- Rear housing of a sealed (IP67) servo motor; carries brake, rear bearing and encoder.
- Datum: motor axis, z rearward from the mounting face, y up; angles from +x.
- Body: face z 123, 171 mm bore 6.5 deep. Four M8 at (-83, 45.5) and each quarter turn; 6 mm dowel at (-45.5, 83), 4 out.
- Brake: 141 mm across, z 131 to 157. Three M5 from outside, 129 mm circle, 60/180/300°; 4 mm dowel at (0, -64.5). Torque 67 N m.
- Bearing: 62 x 16, z 159 to 175, sliding, 554 N radial; 2 mm wave spring behind. A 35.5 mm press sleeve must reach it from the rear.
- Encoder carrier: 52 mm seat, floor z 183, three M2.5 on 42 mm at 90/210/340°.
- Cap: face z 184, 60 mm bore, four M3 on 76 mm at 45°.
- Lid: 27 mm square at y 92.5, z 142, four M2.5 at 20 mm pitch, over the brake's plug.
- Room: 180 mm square, save for the lid and its boss, which may stand out on top. 12,000 yearly.

One A380 die casting carries every seat, so brake, bearing and encoder share one axis. It parts at the face toward the body, and a slide forms the lid's boss and window.

The side wall is about 6 mm, the end wall 4 mm. Six ribs tie the bearing hub to the rim. Six lands, bored to 141.1 mm, centre the brake without a full ring of metal. Its screws come from outside through bosses, in wells that take sealing washers.

The M8 lugs are 10 mm thick, and the wall behind each is scalloped to a radius just over 10 mm so that screw head and key have room. The bearing seat has 0.02 mm of play so the ring can slide, and a groove for an O-ring that keeps it from creeping. The rear wall's cast opening narrows from 37 to 36 mm and passes the press sleeve.

Spigots, seats and faces are turned, the faces from 0.5 mm of stock; outer walls keep 1.5° of draft.

The part in CadQuery (millimetres):

```python
"""Brake housing."""

import math
import cadquery as cq

STOCK = 0.5  # machining stock on the die castings
DRAFT = 1.5  # outer faces of the die castings, degrees
CORE_DRAFT = 2  # cores, ribs and bosses
PIN_DRAFT = 3  # short cores and pockets
CAST_FILLET = 0.8
LEAD_IN = 0.5
SPIGOT_PLAY = 0.1  # comes off the cap spigot's diameter, and is added to the bore of the brake's seat
REGISTER_PLAY = 0.02  # on the two body spigots, which align the bearings with the stator
DRILL_POINT = 140
TAP_DRILL = {2.5: 2.05, 3: 2.5, 4: 3.3, 5: 4.2, 6: 5, 8: 6.8, 12: 10.2}
CLEARANCE = {2.5: 2.9, 3: 3.4, 4: 4.5, 5: 5.5, 8: 8.5}
GROOVE_W = 2
GROOVE_DEPTH = 1.15
FRAME = 180
WEB_T = 3.5
BODY_TO = 123
BODY_D = 177
RIB_IN, RIB_OUT, RIB_EDGE_R, RIB_ROOT_R = 35, 55, 1, 1.5
TIE_OUT, TIE_SIDE = 83, 45.5  # the axis of each rib's screw port
TIE_SCREW = 8
DOWEL_D = 6
DOWEL_OUT = 4
DOWEL_HOLE = 6.2
SPIGOT_D, SPIGOT_BORE, SPIGOT_L, SPIGOT_GROOVE_AT = 171, 165, 6, 1.8
REAR_BEARING, REAR_BEARING_AT = (30, 62, 16), 159  # 6206, floating
REAR_BEARING_TO = REAR_BEARING_AT + REAR_BEARING[2]
SEAT_PLAY = 0.02  # H7
CREEP_GROOVE_AT, CREEP_GROOVE_DEPTH = 166, 1.28  # an O-ring, squeezed 15%, keeps the floating outer ring from creeping
WAVE_GAP = 2
LUG_TO, HOUSING_TO, HOUSING_EDGE_R = 133, 178, 1.5
SCALLOP_R, SCALLOP_BLEND = 10, 3
LUG_RIM, LUG_RECESS, LUG_BOSS_D = 2.5, 2.5, 11
HOUSING_WALL, DOME_D, PAD_D, PAD_AT = 4, 156, 86, 184
REAR_HUB_D, FLOOR_AT = 70, 183
REAR_WALL_BORE = 37  # lets the press sleeve through to the rear bearing's inner ring
REAR_WALL_FROM = REAR_BEARING_TO + WAVE_GAP
CAP_BORE, CARRIER_SEAT, CAP_SPIGOT_L, CAP_GROOVE_AT = 60, 52, 5.5, 1.5
HOUSING_RIBS, HOUSING_RIB_FROM, LAND_FROM, LAND_W = 6, 165, 153, 6
BRAKE_BOSS_D, BRAKE_WELL_D, BRAKE_WELL_AT, DOWEL_BOSS_D = 19, 11.5, 166.5, 8
CAP_BOSS_D, CAP_BOSS_FROM = 6, 171.5
LID_AT, LID_W, LID_SEAT_TOP, LID_SCREW_PITCH = 142, 27, 92.5, 20
LID_CORNER_R = 1.5
WINDOW_D = 17.6
BRAKE_D = 141
BRAKE_TO = 157
BRAKE_PCD, BRAKE_STATIONS = 129, 18
BRAKE_DOWEL_HOLE = 4.1
BRAKE_SCREW = 5
CARRIER_PCD = 42
CARRIER_SCREW = 2.5
CAP_SCREW_PCD = 76


def lean(depth, angle):
    """How far a drafted wall moves over a depth."""
    return depth * math.tan(math.radians(angle))


def polar(radius, angle):
    return radius * math.cos(math.radians(angle)), radius * math.sin(math.radians(angle))


def spun(point, angle):
    c, s = polar(1, angle)
    return point[0] * c - point[1] * s, point[0] * s + point[1] * c


def circle_of(pcd, count, start=0):
    return [polar(pcd / 2, start + 360 * k / count) for k in range(count)]


QUARTERS = (0, 90, 180, 270)
TIES = [spun((-TIE_OUT, TIE_SIDE), a) for a in QUARTERS]  # every second rib carries a screw at each end
FREE_PORTS = [spun((-TIE_SIDE, TIE_OUT), a) for a in QUARTERS]
DOWEL_AT = FREE_PORTS[0]
CAP_SCREWS = circle_of(CAP_SCREW_PCD, 4, 45)
CARRIER_SCREWS = [polar(CARRIER_PCD / 2, a) for a in (90, 210, 340)]
STATIONS = circle_of(BRAKE_PCD, BRAKE_STATIONS)
BRAKE_SCREWS = STATIONS[3::6]
BRAKE_DOWEL_AT = (0, -BRAKE_PCD / 2)


def turned(corners):
    """A solid turned about Z from (radius, z) corners; a third number rounds that corner."""
    points = [c[:2] for c in corners]
    profile = cq.Sketch().polygon([*points, points[0]])
    for c in corners:
        if len(c) > 2:
            profile = profile.reset().vertices(cq.selectors.NearestToPointSelector((c[0], c[1], 0))).fillet(c[2])
    return cq.Workplane("XZ").placeSketch(profile).revolve(360, (0, 0, 0), (0, 1, 0))


def level(station):
    """A workplane across the motor's axis."""
    return cq.Workplane("XY", origin=(0, 0, station))


def on_top(height, station):
    """A level plane on top of an axial piece, its X along the motor's axis."""
    return cq.Plane(origin=(0, height, station), xDir=(0, 0, 1), normal=(0, 1, 0))


def copies(tool, places):
    """A tool at each point of a workplane."""
    return places.eachpoint(lambda loc: tool.val().moved(loc), True)


def bore(d, depth, thread=None, thread_depth=0):
    """A drilled hole from z = 0 down, with its point and, if it is tapped, its thread."""
    mouth = [(thread / 2, 0), (thread / 2, -thread_depth), (d / 2, -thread_depth)] if thread else [(d / 2, 0)]
    return turned([(0, 0), *mouth, (d / 2, -depth), (0, -depth - lean(d / 2, 90 - DRILL_POINT / 2))])


def tapped(thread, thread_depth, depth):
    return bore(TAP_DRILL[thread], depth, thread, thread_depth)


def from_front(tool, point, station):
    """A hole's tool, put where it enters a face that looks to the front."""
    return tool.rotate((0, 0, 0), (1, 0, 0), 180).translate((point[0], point[1], station))


def rounded(face, r, chosen):
    """A flat face with the chosen corners rounded."""
    return face.fillet2D(r, [v for v in face.Vertices() if chosen(v)])


def ruled_loft(outlines):
    return cq.Workplane(obj=cq.Solid.makeLoft(outlines, True))


def rounded_block(plane, length, width, r, height, angle):
    """A block with rounded corners that stands on a plane and narrows with its draft."""
    inset = lean(abs(height), angle)
    foot = cq.Sketch().rect(length, width).vertices().fillet(r)
    top = cq.Sketch().rect(length - 2 * inset, width - 2 * inset).vertices().fillet(r - inset)
    return cq.Workplane(plane).placeSketch(foot, top.moved(cq.Location(cq.Vector(0, 0, height)))).loft(ruled=True)


def ribbed_outline(station, inset=0):
    """The body's section, which the flange and the brake housing continue; inset is what their draft has taken off."""
    tube, flat = BODY_D / 2 - inset, FRAME / 2 - inset
    middle, width = (RIB_IN + RIB_OUT) / 2, RIB_OUT - RIB_IN - 2 * inset
    sketch = (
        cq.Sketch()
        .circle(tube)
        .push([(-middle, 0), (middle, 0)])
        .rect(width, 2 * flat)
        .reset()
        .push([(0, -middle), (0, middle)])
        .rect(2 * flat, width)
        .reset()
        .clean()
    )
    face = list(sketch)[0]
    face = rounded(face, RIB_ROOT_R + inset, lambda v: abs(math.hypot(v.X, v.Y) - tube) < 0.01 and min(abs(v.X), abs(v.Y)) > 1)
    face = rounded(face, RIB_EDGE_R - inset, lambda v: max(abs(v.X), abs(v.Y)) > flat - 0.01)
    return face.outerWire().moved(cq.Location(cq.Vector(0, 0, station)))


def scalloped_outline(station, d, scallop_r, inset=0):
    """A circle with a scallop behind each rib, as room for screw and key."""
    r = d / 2 - inset
    sketch = cq.Sketch().circle(r).push([*TIES, *FREE_PORTS]).circle(scallop_r + inset, mode="s").reset().clean()
    face = rounded(
        list(sketch)[0],
        SCALLOP_BLEND - inset,
        lambda v: min(abs(v.X), abs(v.Y)) > 1 and abs(math.hypot(v.X, v.Y) - r) < 0.01,
    )
    return face.outerWire().moved(cq.Location(cq.Vector(0, 0, station)))


def spigot_cut(d, play, root, way, length, groove_at):
    """What the lathe takes off round a spigot: shoulder, O-ring groove and lead-in."""
    r, far = (d - play) / 2, FRAME
    low = d / 2 - GROOVE_DEPTH
    steps = [(far, 0), (r, 0), (r, groove_at), (low, groove_at), (low, groove_at + GROOVE_W), (r, groove_at + GROOVE_W), (r, length - LEAD_IN), (r - 2 * LEAD_IN, length + LEAD_IN), (far, length + LEAD_IN)]
    return turned([(radius, root + way * z) for radius, z in steps])


DOWEL_DEPTH = DOWEL_OUT + 0.5
HOUSING_PARTING = BODY_TO - STOCK
LID_BOSS_FROM = SPIGOT_BORE / 2 + 1.5


def lid_window():
    """What the die's slide opens under the lid: the way to the brake's plug."""
    return cq.Workplane(on_top(LID_SEAT_TOP, LID_AT)).circle(WINDOW_D / 2).extrude(-14, taper=PIN_DRAFT)


def housing_room():
    """The hollow of the brake housing, before hub, ribs and bosses go in."""
    mouth, crown = BODY_TO - SPIGOT_L, FLOOR_AT - HOUSING_WALL
    rim = SPIGOT_BORE / 2
    room = ruled_loft([scalloped_outline(station, SPIGOT_BORE, SCALLOP_R + HOUSING_WALL, lean(station - mouth, DRAFT)) for station in (mouth, crown)])
    return room.intersect(turned([(0, mouth), (rim + 1, mouth), (rim + 1, HOUSING_TO - 10), (DOME_D / 2 - 3, HOUSING_TO - HOUSING_WALL + 0.5, 4), (PAD_D / 2, crown), (0, crown)]))


def lug_cores():
    """Recesses in the lugs' faces, and the cores of the dowel and screw holes."""
    middle, width = (RIB_IN + RIB_OUT) / 2, RIB_OUT - RIB_IN - 2 * LUG_RIM
    plan = (
        cq.Sketch()
        .push([(-middle, 0), (middle, 0)])
        .rect(width, FRAME - 2 * LUG_RIM)
        .reset()
        .push([(0, -middle), (0, middle)])
        .rect(FRAME - 2 * LUG_RIM, width)
        .reset()
        .circle(SPIGOT_D / 2 + 1.2, mode="s")
        .push([DOWEL_AT])
        .circle(DOWEL_D / 2 + 1.6, mode="s")
        .reset()
        .push([(DOWEL_AT[0], DOWEL_AT[1] + DOWEL_D)])
        .rect(DOWEL_D, 2 * DOWEL_D, mode="s")
        .reset()
        .push(TIES)  # solid under each screw's head
        .circle(LUG_BOSS_D / 2, mode="s")
        .reset()
    )
    for a in QUARTERS:
        plan = plan.push([spun((-TIE_OUT - LUG_BOSS_D / 2, TIE_SIDE), a)]).rect(LUG_BOSS_D, RIB_OUT - RIB_IN, angle=a, mode="s").reset()
    recesses = [
        wire
        for face in plan.clean()
        for inner in face.outerWire().offset2D(-1, "intersection")
        for wire in inner.offset2D(1, "arc")
    ]
    cores = cq.Workplane("XY").newObject(recesses).toPending().extrude(LUG_RECESS + STOCK, taper=2 * PIN_DRAFT).translate((0, 0, HOUSING_PARTING))
    dowel = level(HOUSING_PARTING).pushPoints([DOWEL_AT]).circle(DOWEL_HOLE / 2 - 0.25).extrude(DOWEL_DEPTH + STOCK, taper=2 * PIN_DRAFT)
    screws = level(HOUSING_PARTING).pushPoints(TIES).circle(CLEARANCE[TIE_SCREW] / 2 - 0.25).extrude(LUG_TO - HOUSING_PARTING, taper=PIN_DRAFT)
    return cores.union(dowel).union(screws)


def housing_ribs():
    """Ribs, the lands that centre the brake, and bosses, trimmed to the housing's room."""
    mouth, crown = BODY_TO - SPIGOT_L, FLOOR_AT - HOUSING_WALL
    hub = REAR_HUB_D / 2
    ribs = (
        level(crown + 1)
        .polarArray((hub + SPIGOT_BORE / 2) / 2, 0, 360, HOUSING_RIBS)
        .rect(SPIGOT_BORE / 2 - hub + 4, WEB_T + 1)
        .extrude(HOUSING_RIB_FROM - crown - 1, taper=PIN_DRAFT)
    )
    land_plane = cq.Plane(origin=(BRAKE_D / 2 + 6.2, 0, crown), xDir=(1, 0, 0), normal=(0, 0, 1))
    land = rounded_block(land_plane, 15, LAND_W + 1.4, 2, LAND_FROM - crown, CORE_DRAFT)
    for k in range(HOUSING_RIBS):
        ribs = ribs.union(land.rotate((0, 0, 0), (0, 0, 1), 360 * k / HOUSING_RIBS))
    brake_bosses = level(crown).pushPoints(BRAKE_SCREWS).circle(BRAKE_BOSS_D / 2 + 0.6).extrude(BRAKE_TO - STOCK - crown, taper=PIN_DRAFT)
    dowel_boss = level(BRAKE_TO - STOCK).pushPoints([BRAKE_DOWEL_AT]).circle(DOWEL_BOSS_D / 2).extrude(crown - BRAKE_TO, taper=-DRAFT)
    cap_bosses = level(crown + 1).pushPoints(CAP_SCREWS).circle(CAP_BOSS_D / 2 + 0.5).extrude(CAP_BOSS_FROM - crown - 1, taper=PIN_DRAFT)
    return (
        ribs.union(brake_bosses)
        .union(dowel_boss)
        .union(cap_bosses)
        .intersect(turned([(0, mouth), (SPIGOT_BORE / 2, mouth), (SPIGOT_BORE / 2, HOUSING_TO - 7), (DOME_D / 2 - 2, HOUSING_TO - 1), (PAD_D / 2, crown + 2), (0, crown + 2)]))
    )


def housing_casting():
    """The brake housing as it leaves the die, which parts at the face toward the body."""
    mouth, crown, spigot_to = BODY_TO - SPIGOT_L, FLOOR_AT - HOUSING_WALL, PAD_AT + CAP_SPIGOT_L
    seat, hub = REAR_BEARING[1] / 2, REAR_HUB_D / 2
    casting = ruled_loft([scalloped_outline(station, BODY_D, SCALLOP_R, lean(station - HOUSING_PARTING, DRAFT)) for station in (LUG_TO, HOUSING_TO)])
    casting = casting.faces(">Z").edges().fillet(HOUSING_EDGE_R)
    casting = casting.union(ruled_loft([ribbed_outline(station, lean(station - HOUSING_PARTING, DRAFT)) for station in (HOUSING_PARTING, LUG_TO)]))
    casting = casting.union(turned([(0, mouth), (SPIGOT_D / 2 + 0.3, mouth), (SPIGOT_D / 2 + 0.6, HOUSING_PARTING), (0, HOUSING_PARTING)]))
    # the domed end with the cap's pad and spigot
    casting = casting.union(turned([
        (0, HOUSING_TO), (DOME_D / 2, HOUSING_TO), (PAD_D / 2 + 0.2, FLOOR_AT), (PAD_D / 2, PAD_AT + STOCK), (CAP_BORE / 2 + 0.6, PAD_AT + STOCK), (CAP_BORE / 2 + 0.3, spigot_to),
        (CARRIER_SEAT / 2 - 0.3, spigot_to), (CARRIER_SEAT / 2 - 0.7, FLOOR_AT + STOCK), (0, FLOOR_AT + STOCK)]))
    # the lid's boss, with a fillet where it meets the housing
    casting = casting.union(rounded_block(on_top(LID_BOSS_FROM, LID_AT), LID_W + 0.8, LID_W + 0.8, LID_CORNER_R + 0.4, LID_SEAT_TOP - LID_BOSS_FROM, PIN_DRAFT))
    reach = LID_W / 2 + 1
    casting = casting.edges(
        cq.selectors.BoxSelector((-reach, LID_BOSS_FROM, LID_AT - reach), (reach, LID_SEAT_TOP - 1, LID_AT + reach), boundingbox=True)
    ).fillet(CAST_FILLET)
    casting = casting.cut(housing_room()).cut(lid_window())
    # bearing hub, ribs, the lands that centre the brake, and bosses
    casting = casting.union(turned([(0, REAR_BEARING_AT - 1), (hub, REAR_BEARING_AT - 1, 1), (hub + lean(crown - REAR_BEARING_AT, CORE_DRAFT), crown, 1), (hub + 4, crown), (hub + 4, crown + 1), (0, crown + 1)]))
    casting = casting.union(housing_ribs())
    casting = casting.cut(turned([
        (0, REAR_BEARING_AT - 1), (seat - 0.25, REAR_BEARING_AT - 1), (seat - 0.9, REAR_WALL_FROM - STOCK), (REAR_WALL_BORE / 2, REAR_WALL_FROM - STOCK),
        (REAR_WALL_BORE / 2 - 0.5, FLOOR_AT + STOCK), (0, FLOOR_AT + STOCK)]))
    casting = casting.cut(lug_cores())
    well_depth, screw_r = FLOOR_AT - BRAKE_WELL_AT, CLEARANCE[BRAKE_SCREW] / 2
    well = turned([(0, -11), (screw_r + 0.6, -11), (screw_r, 0), (BRAKE_WELL_D / 2, 0), (BRAKE_WELL_D / 2 + lean(well_depth, PIN_DRAFT), well_depth), (0, well_depth)])
    return casting.cut(copies(well, level(BRAKE_WELL_AT).pushPoints(BRAKE_SCREWS)))


REAR_SEAT_D, BRAKE_SEAT_D = REAR_BEARING[1] + SEAT_PLAY, BRAKE_D + SPIGOT_PLAY
BRAKE_FACE_BORE = BRAKE_PCD - BRAKE_BOSS_D - 1
CAP_THREAD, CAP_DRILLED, LID_THREAD, LID_DRILLED = 7.5, 9.5, 6.5, 8

seat, spigot_to = REAR_SEAT_D / 2, PAD_AT + CAP_SPIGOT_L
housing = housing_casting()
housing = housing.cut(spigot_cut(SPIGOT_D, REGISTER_PLAY, BODY_TO, -1, SPIGOT_L, SPIGOT_GROOVE_AT))
housing = housing.cut(spigot_cut(CAP_BORE, SPIGOT_PLAY, PAD_AT, 1, CAP_SPIGOT_L, CAP_GROOVE_AT))
# the brake's seat on lands and bosses
housing = housing.cut(turned([(BRAKE_FACE_BORE / 2, LAND_FROM - LEAD_IN), (BRAKE_SEAT_D / 2 + 2 * LEAD_IN, LAND_FROM - LEAD_IN), (BRAKE_SEAT_D / 2, LAND_FROM + LEAD_IN), (BRAKE_SEAT_D / 2, BRAKE_TO), (BRAKE_FACE_BORE / 2, BRAKE_TO)]))
housing = housing.cut(from_front(bore(BRAKE_DOWEL_HOLE, DOWEL_DEPTH), BRAKE_DOWEL_AT, BRAKE_TO))
# bearing seat with its O-ring groove, and the seat of the encoder's carrier
housing = housing.cut(level(CREEP_GROOVE_AT).circle(REAR_BEARING[1] / 2 + CREEP_GROOVE_DEPTH).extrude(GROOVE_W))
housing = housing.cut(turned([(0, REAR_BEARING_AT - 1 - LEAD_IN), (seat + 2 * LEAD_IN, REAR_BEARING_AT - 1 - LEAD_IN), (seat, REAR_BEARING_AT - 1 + LEAD_IN), (seat, REAR_WALL_FROM), (0, REAR_WALL_FROM)]))
housing = housing.cut(turned([(0, FLOOR_AT), (CARRIER_SEAT / 2, FLOOR_AT), (CARRIER_SEAT / 2, spigot_to - LEAD_IN), (CARRIER_SEAT / 2 + 2 * LEAD_IN, spigot_to + LEAD_IN), (0, spigot_to + LEAD_IN)]))
housing = housing.cut(level(LUG_TO).pushPoints(TIES).circle(CLEARANCE[TIE_SCREW] / 2).extrude(HOUSING_PARTING - LUG_TO))
housing = housing.cut(from_front(bore(DOWEL_HOLE, DOWEL_DEPTH), DOWEL_AT, BODY_TO))
housing = housing.cut(copies(tapped(3, CAP_THREAD, CAP_DRILLED), level(PAD_AT).pushPoints(CAP_SCREWS)))
housing = housing.cut(level(FLOOR_AT).pushPoints(CARRIER_SCREWS).circle(CARRIER_SCREW / 2).extrude(REAR_BEARING_TO - FLOOR_AT))
lid_screws = cq.Workplane(on_top(LID_SEAT_TOP, LID_AT)).rarray(LID_SCREW_PITCH, LID_SCREW_PITCH, 2, 2)
housing = housing.cut(copies(tapped(2.5, LID_THREAD, LID_DRILLED), lid_screws))

result = housing
```
